A tracked demolition machine needs its frame closed from below, front and rear halves alike, against stones and scraping; the frame's sides reach lower and carry any grounding. Measured from the machine's middle and from the underside of a cross tube, the half to be closed lies between side plates 480 mm apart, passes under that tube (120 mm wide, centred at 265 mm) and ends before an end plate at 595 mm whose lower edge is 120 mm up. Welded tabs offer four M8 threads 223 mm either side of the centreline, two at 60 mm on the tube's level and two 200 mm up a 30 degree slope that starts at 340 mm; they may sit 2 mm out of place, water drips inside, and 120 plates a year are wanted.

The plate has to follow a level run and a 30 degree rise, so one bend does it. I laser-cut it from 4 mm S355 and bend it with a 4 mm inside radius. At 476 mm wide it leaves 2 mm to each side plate.

The level part lies flat against the cross tube, which backs it up when a stone pushes from below. The slope is 280 mm long, which takes the edge up behind the end plate and leaves a gap of about 11 mm there.

The four screw holes are 12 mm for M8. That gives the 2 mm all round that the welded tabs need, and flanged screw heads cover the holes. Two 20 mm holes in the level part let water out and are large enough not to clog at once with grit. They only serve the side of the cross tube toward the machine's middle: at the foot of the slope the tube dams the water, and grit would soon shut the 2 mm side gaps there. So each side edge has a notch across the bend, 15 mm deep and 20 mm long, which widens the gap to 17 mm at the lowest place. The notches are laser-cut with the outline. Powder coating follows bending.

The part in FreeCAD (millimetres):

```python
"""Belly plate. The rear half; it lies against the cross tube.

y is rearward from the machine's middle, and z is up from the ground: the tube's underside lies at z = 215.
"""

import math
import FreeCAD as App
import Part
from FreeCAD import Vector

FRAME_X = 250
FRAME_T = 10
CROSS_TUBE = (120, 80, 6, 12)
CROSS_AT = (265, 255)
FRAME_DRAINS = [(x, 0) for x in (-120, 120)]
BELLY_T, BELLY_W, BELLY_KNEE, BELLY_SLOPE, BELLY_RISE, BELLY_TABS, BELLY_DRAIN = 4, 476, 340, 30, 280, (60, 200), 20  # tabs: from the middle, and up the slope
BELLY_NOTCH = (10, 15)  # to either side of the bend, and in from each side edge
SEAM = 2
TAB_HOLE = 17
COVER_HOLE = 12


def polar(r, angle, about=(0, 0)):
    return about[0] + r * math.cos(math.radians(angle)), about[1] + r * math.sin(math.radians(angle))


def bent(path, t, x):
    """The section at x of a plate with sharp bends: its middle line through the (y, z) corners of path, and its thickness."""
    points = [Vector(x, *p) for p in path]
    ways = [(b - a).normalize() for a, b in zip(points, points[1:])]
    right, left = [], []
    for point, a, b in zip(points, ways[:1] + ways, ways + ways[-1:]):
        out = Vector(0, a.z + b.z, -a.y - b.y) * (t / 2 / (1 + a.dot(b)))
        right.append(point + out)
        left.append(point - out)
    corners = right + left[::-1]
    return Part.Face(Part.makePolygon(corners + corners[:1]))


def round_bar(a, b, d):
    return Part.makeCylinder(d / 2, (b - a).Length, a, b - a)


def belly_seats():
    """The places of a belly plate's screws on its upper face, each with the face's normal."""
    across, top = FRAME_X - FRAME_T - TAB_HOLE, CROSS_AT[1] - CROSS_TUBE[1] / 2
    slope = math.radians(BELLY_SLOPE)
    faces = (
        ((BELLY_TABS[0], top), Vector(0, 0, 1)),
        (polar(BELLY_TABS[1], BELLY_SLOPE, (BELLY_KNEE, top)), Vector(0, -math.sin(slope), math.cos(slope))),
    )
    return [(Vector(side * across, *at), normal) for at, normal in faces for side in (1, -1)]


z = CROSS_AT[1] - CROSS_TUBE[1] / 2 - BELLY_T / 2
knee = (BELLY_KNEE + BELLY_T / 2 * math.tan(math.radians(BELLY_SLOPE / 2)), z)
section = bent([(SEAM / 2, z), knee, polar(BELLY_RISE, BELLY_SLOPE, knee)], BELLY_T, -BELLY_W / 2)
plate = section.extrude(Vector(BELLY_W, 0, 0))

# the bend, inside and outside
for height, radius in ((z + BELLY_T / 2, BELLY_T), (z - BELLY_T / 2, 2 * BELLY_T)):
    bend = [
        e for e in plate.Edges
        if abs(e.Length - BELLY_W) < 1e-4
        and abs(e.CenterOfMass.y - knee[0]) < BELLY_T
        and abs(e.CenterOfMass.z - height) < 1e-4
    ]
    plate = plate.makeFillet(radius, bend)

cuts = []
for seat, normal in belly_seats():
    reach = normal * (1.5 * BELLY_T)
    cuts.append(round_bar(seat - reach, seat + reach, COVER_HOLE))
for x, _ in FRAME_DRAINS:
    cuts.append(round_bar(Vector(x, BELLY_TABS[0], z - BELLY_T), Vector(x, BELLY_TABS[0], z + BELLY_T), BELLY_DRAIN))
along, deep = BELLY_NOTCH
for x in (-BELLY_W / 2 - deep, BELLY_W / 2 - deep):  # lets out the water that the cross tube dams at the foot of the slope
    notch = bent([(knee[0] - along, z), knee, polar(along, BELLY_SLOPE, knee)], 2 * BELLY_T, x)
    cuts.append(notch.extrude(Vector(2 * deep, 0, 0)))

result = plate.cut(cuts).removeSplitter()
Part.show(result)
```
